A rock shaft in a vehicle's lift runs between two side walls. This part carries the bearing at each end and is put in from outside once the shaft is in place.

Measure inward from the wall's outer face. The wall is 10 mm thick, with a 46 mm bore and four M5 threads on a 62 mm circle at 45°. The bearing is a spherical plain one: outer ring 35 x 12 mm, inner ring 20 x 16 mm, both on the same middle. The shaft's 20 mm journal ends 22 mm in, and the face of the lever on it is 40 mm in. The inner ring needs about 0.6 mm of play to that face.

The radial load is up to 5 kN, with slow rocking of 47°. Outside the wall a moving gearmotor leaves 19 mm at the least. Indoors, 400 a year.

The bearing has to sit well inside the wall, close to the lever, so the cap is a flanged sleeve. The inner ring stands 2 mm proud of the outer one. With 0.6 mm of play the sleeve therefore reaches 40 − 2 − 0.6 = 37.4 mm in.

It is turned from C45. Spigot, bearing seat and bore come from one chucking, so the bearing is true to the wall's bore. Only the first 10 mm fits the wall, at 45.96 mm; beyond that the sleeve is 45 mm and slips through freely.

The outer ring is pressed into a seat 12 mm deep. Behind it the bore narrows to 30 mm, which gives the ring a shoulder and clears the journal. At the wall's inner face the 5 kN acts with a lever of 21.4 mm, so a 45/30 mm tube sees 107,000 / 7,180 = 15 MPa.

The flange is 77 x 6 mm, with countersunk M5 screws.

CAD program (CadQuery, mm):

```python
"""Shaft cap. The wall's outer face is at z = 0 and z points outward, so the sleeve reaches in toward negative z."""

import cadquery as cq

CLEAR = {3: 3.4, 4: 4.5, 5: 5.5, 6: 6.6, 8: 9, 10: 11}
LEAD_IN = 0.5
FIT = 0.04
WALL_T = 10
WALL_X = 215
WALL_OUT = WALL_X + WALL_T
SEAT_D, FLANGE_D, FLANGE_PCD = 46, 77, 62  # the wall's bore, the flange and its screw circle
CRANK_X = 166
CRANK_T = 19
SPHERICAL = (20, 35, 16, 12, 29)  # ISO 12240-1 GE20C: bore, outside, inner and outer width, sphere
CAP_BORE = SPHERICAL[1] - 0.02
BALL_STEP = (SPHERICAL[2] - SPHERICAL[3]) / 2
CAP_FLANGE_T, CAP_RELIEF, SHAFT_PLAY = 6, (30, 19), 0.6  # the relief runs right through, so its 19 is not used here; spherical bearings and the play at each end take up what the walls' welding pulls
CAP_REACH = WALL_OUT - CRANK_X - CRANK_T - BALL_STEP - SHAFT_PLAY


def countersunk(points, size):
    """The seat of an ISO 10642 screw at the present points."""
    return points.cskHole(CLEAR[size], 2 * 1.12 * size, 90)


def bearing_nose(body):
    """The spigot that reaches in through a side wall, with the seat of a rock shaft's bearing and a relief right through."""
    return (
        body.faces("<Z").workplane()
        .circle((SEAT_D - FIT) / 2).extrude(WALL_T)
        .faces("<Z").workplane()
        .circle((SEAT_D - 1) / 2).extrude(CAP_REACH - WALL_T)
        .faces("<Z").workplane()
        .cboreHole(CAP_RELIEF[0], CAP_BORE, SPHERICAL[3])
    )


cap = cq.Workplane("XY").circle(FLANGE_D / 2).extrude(CAP_FLANGE_T)
cap = cap.faces(">Z").edges().chamfer(LEAD_IN)
cap = bearing_nose(cap)
cap = cap.faces("<Z").edges().chamfer(LEAD_IN)
cap = countersunk(
    cap.faces(">Z").workplane(origin=(0, 0, CAP_FLANGE_T)).polarArray(FLANGE_PCD / 2, 45, 360, 4),
    5,
)

result = cap
```
